A gas meter's sensor stem has to be joined to its flow tube. This part makes the branch between them. Heights are from the tube's axis.

- **Below:** tube 33.7 mm outside, with a 16.5 mm hole in its top. The joint must be gas-tight without a seal.
- **Above:** the stem starts at 36 mm, 25.4 mm outside and 19.4 mm bore. That joint must be fused right through from outside.
- **Inside:** a sensor head 15 mm across hangs down to 22 mm. Two 3 mm wells, 6.5 mm apart between centres, go on into the tube.
- **Loads:** 24 bar proof pressure, and 300 N sideways at 244 mm.
- **Surroundings:** gas from -40 to 120 °C, no rust, no narrow crevice round the head.
- **Quantity:** 1,500 a year.

Both joints are welds, so the part is 316L, which welds well and resists rust. The saddle and the blended foot are awkward to mill but come free in an investment casting; only the top face and bore need machining.

At the top the wall is 3 mm, equal to the stem's, so the seam fuses evenly through. The 19.4 mm bore continues down to 19.7 mm height, which leaves 2.2 mm all round the sensor head. A cone then narrows it to 16 mm, thickening the wall to 4.7 mm where the part meets the tube.

The foot spreads to 28.5 mm, 1.5 mm thick over the saddle, with a 1.2 mm fillet into the barrel to soften the corner beside the weld.

The side load puts 300 × 208 = 62 N·m on the seam, or 59 MPa. At the foot it is about 68 N·m on the tube's curved wall, which should be proved by test.

The part in CadQuery (millimetres):

```python
"""Branch boss. Saddled on the tube, with a foot that blends into the weld."""

import cadquery as cq

PIPE_D = 33.7
BOSS_TOP = 36
FOOT_D, FOOT_Z, FOOT_T, FOOT_FILLET = 28.5, 10.8, 1.5, 1.2
BRANCH_D = 16
BRANCH_Z = 18
SEAM_BORE = 19.4
STEM_D = 25.4

BOSS_INSIDE = [(SEAM_BORE / 2, BOSS_TOP), (SEAM_BORE / 2, BRANCH_Z + (SEAM_BORE - BRANCH_D) / 2), (BRANCH_D / 2, BRANCH_Z), (BRANCH_D / 2, FOOT_Z)]

across = cq.Workplane("YZ", origin=(-STEM_D, 0, 0))
saddle = across.circle(PIPE_D / 2 + FOOT_T).extrude(2 * STEM_D)
pipe = across.circle(PIPE_D / 2).extrude(2 * STEM_D)

envelope = (
    cq.Workplane("XZ")
    .polyline([*BOSS_INSIDE, (FOOT_D / 2, FOOT_Z), (FOOT_D / 2, BOSS_TOP)])
    .close()
    .revolve(360, (0, 0, 0), (0, 1, 0))
)

boss = (
    cq.Workplane("XY")
    .circle(STEM_D / 2)
    .extrude(BOSS_TOP)
    .union(saddle)
    .edges("not(%LINE or %CIRCLE)")
    .fillet(FOOT_FILLET)
    .intersect(envelope)
    .cut(pipe)
)

result = boss
```
